Under a deburring machine, chips fall through a hopper into a cart that rolls out to the front. Design its container, for at least 50 litres and 40 kg.

Datum: the floor, the machine's centre line, and the back of the cart's front plate, which closes the container's front and is joined to it. The hopper's mouth is 550 mm wide, from 58 to 620 mm behind the datum, 295 mm up. Guides leave 596 mm of width. The front opening is 217 mm high.

Four fixed castors, 34 mm high, sit at ±268 mm, 40 and 612 mm back, each with two M4 screws 42 mm apart along the cart. A safety switch 664 mm back must find its key on the container's rear, 150 mm to the right and 188 mm up; the key is 7 mm thick, goes on two M4 studs 52 mm apart, and must come within 10 mm. Fifty a year.

The container must catch everything from a 550 × 562 mm mouth and still pass between the guides. At 590 × 650 mm it overlaps the mouth on every side and keeps 3 mm to each guide.

It is one sheet of 2 mm S235, laser-cut, with both sides and the rear bent up 171 mm. The front stays open for the front plate, which is welded on. Inside it holds 586 × 648 × 169 mm, or 64 litres, and its rim at 205 mm passes the opening with 12 mm to spare.

If the sides and the rear were only as long as their bends, both rear corners would stand open by 2.8 mm up to the rim, and fine chips would fall out there. So above the bends the sides run 1.8 mm further back and the rear 1.8 mm further out at each end. This leaves 0.3 mm between their edges, so that they don't jam in bending. Both corners are then welded shut from floor to rim, and the weld also fills the hole, 2.8 mm wide and 2 mm high, that stays between the bends.

With 40 kg spread over it, the floor sags by an estimated 4 mm, well short of the ground 34 mm below.

Holes for pressed-in M4 nuts take the castors, so no loose nut lies among the chips. Two 4 mm holes in the rear take pressed-in studs for the key; the key then stops 7 mm from the switch. The cart is coated after welding.

CAD program (CadQuery, mm):

```python
"""Cart tray. The floor is z = 0, the machine's centre line x = 0, and the back of the front plate y = 150; y runs to the rear."""

import cadquery as cq

CLINCH = {3: (4.2, 6.3, 1.5), 4: (5.4, 7.9, 2), 5: (6.4, 8.7, 2), 6: (8.7, 11, 4)}  # self-clinching nuts: hole, body, height

UNDERCUT = 150
SHEET = 2
CART_X = 295
CART_END = 800
CORNER_GAP = 0.2  # each way between the walls' edges at the rear corners, which are welded shut from floor to rim
CART_Z = (34, 205)
CART_KEY = (150, 188)
CART_WHEELS = [(s * 268, y) for s in (-1, 1) for y in (190, 762)]
WHEEL_SCREWS = (-21, 21)
KEY_STUDS = [(x, 0) for x in (-26, 26)]

bend = 2 * SHEET
floor, rim = CART_Z
high = rim - floor

# Floor and side walls
tray = (
    cq.Workplane("XZ", origin=(0, UNDERCUT, 0))
    .moveTo(-CART_X, rim)
    .lineTo(-CART_X, floor + bend)
    .tangentArcPoint((bend - CART_X, floor), relative=False)
    .lineTo(CART_X - bend, floor)
    .tangentArcPoint((CART_X, floor + bend), relative=False)
    .lineTo(CART_X, rim)
    .lineTo(CART_X - SHEET, rim)
    .lineTo(CART_X - SHEET, floor + bend)
    .tangentArcPoint((CART_X - bend, floor + SHEET), relative=False)
    .lineTo(bend - CART_X, floor + SHEET)
    .tangentArcPoint((SHEET - CART_X, floor + bend), relative=False)
    .lineTo(SHEET - CART_X, rim)
    .close()
    .extrude(-(CART_END - bend - UNDERCUT))
)

# Rear wall
rear = (
    cq.Workplane("YZ")
    .moveTo(CART_END, rim)
    .lineTo(CART_END, floor + bend)
    .tangentArcPoint((CART_END - bend, floor), relative=False)
    .lineTo(CART_END - bend - SHEET, floor)
    .lineTo(CART_END - bend - SHEET, floor + SHEET)
    .lineTo(CART_END - bend, floor + SHEET)
    .tangentArcPoint((CART_END - SHEET, floor + bend), relative=False)
    .lineTo(CART_END - SHEET, rim)
    .close()
    .extrude(CART_X - bend, both=True)
)

# Above the bends the walls run on into the rear corners
wide, long = (end - SHEET - CORNER_GAP for end in (CART_X, CART_END))
above = cq.Workplane("XY", origin=(0, 0, floor + bend))
rear_wall = above.center(0, CART_END - SHEET / 2).rect(2 * wide, SHEET).extrude(high - bend)
side_walls = (
    above.pushPoints([(s * (CART_X - SHEET / 2), (UNDERCUT + long) / 2) for s in (-1, 1)])
    .rect(SHEET, long - UNDERCUT)
    .extrude(high - bend)
)
tray = tray.union(rear).union(rear_wall).union(side_walls)

wheel_holes = (
    cq.Workplane("XY", origin=(0, 0, floor))
    .pushPoints([(x, y + dy) for x, y in CART_WHEELS for dy in WHEEL_SCREWS])
    .circle(CLINCH[4][0] / 2)
    .extrude(SHEET)
)
key_holes = (
    cq.Workplane("XZ", origin=(CART_KEY[0], CART_END, CART_KEY[1]))
    .pushPoints(KEY_STUDS)
    .circle(4 / 2)
    .extrude(SHEET)
)

result = tray.cut(wheel_holes).cut(key_holes)
```
